- Holds one of four removable parking legs upright on a 160 kg harrow, so that it stands by itself when unhitched.
- Leg: 30 mm square tube. It has an 11 mm hole 20 mm below its top and 535 mm above its foot.
- A loose M10 bolt, 65 mm long, with a wing nut locks the leg. The wings sweep a 26 mm radius and are turned by hand.
- The socket sits on the vertical face of a level rail, 50 mm square. The bolt runs parallel to the rail.
- Load: 0.8 kN down the leg, if the harrow rocks onto two of them.
- Dirt gets in and must fall out again.
- Quantity: 160 a year.

A short length of larger square tube already has the right shape. I use 40 × 40 × 3 mm in S235, sawn to 90 mm, drilled, and powder coated with the harrow. Its 34 mm inside leaves 2 mm round the leg, enough for coating and grit. Both ends are open, so dirt drops through.

An 11 mm hole crosses both side walls, 20 mm below the top. With the bolt in, the leg's top is level with the socket's.

The hole must be above the rail. The rail's face is only 20 mm from the socket's middle, and the wings need 26. At 90 mm long the socket overlaps the rail's face by 45 mm for the weld and still puts the bolt 25 mm above it.

The bolt bears on two 3 mm walls: 0.8 kN gives 13 MPa. The play lets a leg lean by about 2.5°, which is acceptable for parking.

CAD program (CadQuery, mm):

```python
"""Leg socket. Takes a parking leg and its bolt."""

import cadquery as cq

CLEAR = {3: 3.4, 4: 4.5, 5: 5.5, 6: 6.6, 8: 9, 10: 11, 12: 13.5, 16: 17.5}  # ISO 273 clearance holes
LEG_SOCKET = (40, 40, 3)
LEG_SOCKET_H = 90

width, height, wall = LEG_SOCKET

bore = (
    cq.Workplane("XY")
    .rect(width - 2 * wall, height - 2 * wall)
    .extrude(LEG_SOCKET_H)
    .edges("|Z")
    .fillet(wall)
)

bolt_hole = (
    cq.Workplane("YZ")
    .center(0, LEG_SOCKET_H - 20)
    .circle(CLEAR[10] / 2)
    .extrude(width, both=True)
)

result = (
    cq.Workplane("XY")
    .rect(width, height)
    .extrude(LEG_SOCKET_H)
    .edges("|Z")
    .fillet(2 * wall)
    .cut(bore)
    .cut(bolt_hole)
)
```
